On the drive end of a ball screw, this part clamps the inner rings of the thrust bearings through a spacer 14.5 mm across. The journal is threaded M10 × 1 and ends 6 mm beyond the spacer, where an 8 mm shaft carries on. It is tightened to 5 N·m, turns at 3,600 rpm in both directions, and must not loosen under 883 N of reversing thrust. It sits in a housing opening 21.5 mm across at the spacer and 28 mm further out. The only side access is a slot 4 mm wide, which runs from 0.5 to 6 mm beyond the spacer. Yearly need: 800.

5 N·m on an M10 thread gives roughly 5 / (0.2 × 0.010) = 2.5 kN of clamping, nearly three times the thrust, so the rings never part.

I use the whole 6 mm of thread as the nut's length. The body is a 16 mm hexagon, 18.5 mm over the corners. It passes the 21.5 mm opening, and a socket slipped over the shaft still has room in the 28 mm bore. Both ends are bevelled down to a 14.5 mm face that matches the spacer.

Against loosening, an M3 hole runs from the middle of one flat into the thread, 3 mm from the clamping face and so in line with the slot. The wall there is 3 mm, enough to take a short set screw flush.

It is turned from C45 hexagon bar. Thread and clamping face are cut in one chucking, because a face out of square would bend the screw's journal.

The model, in CadQuery:

```python
"""Lock nut."""

import math
import cadquery as cq

FIXED_BEARING = (10, 26, 8)
SPACER_D = 14.5
LOCK_NUT_AF = 16
LOCK_NUT_L = 6

corner = LOCK_NUT_AF / 2 / math.cos(math.radians(30))
bevel = (corner - SPACER_D / 2) * math.tan(math.radians(30))

bevelled = (
    cq.Workplane("XZ")
    .polyline([
        (0, 0),
        (SPACER_D / 2, 0),
        (corner, bevel),
        (corner, LOCK_NUT_L - bevel),
        (SPACER_D / 2, LOCK_NUT_L),
        (0, LOCK_NUT_L),
    ])
    .close()
    .revolve(360, (0, 0, 0), (0, 1, 0))
)
set_screw = (  # M3 set screw
    cq.Workplane("XZ", origin=(0, 0, LOCK_NUT_L / 2))
    .circle(3 / 2)
    .extrude(LOCK_NUT_AF / 2)
)
nut = (
    cq.Workplane("XY")
    .polygon(6, 2 * corner)
    .extrude(LOCK_NUT_L)
    .intersect(bevelled)
    .faces(">Z")
    .workplane(origin=(0, 0, LOCK_NUT_L))
    .hole(FIXED_BEARING[0])
    .cut(set_screw)
)

result = nut
```
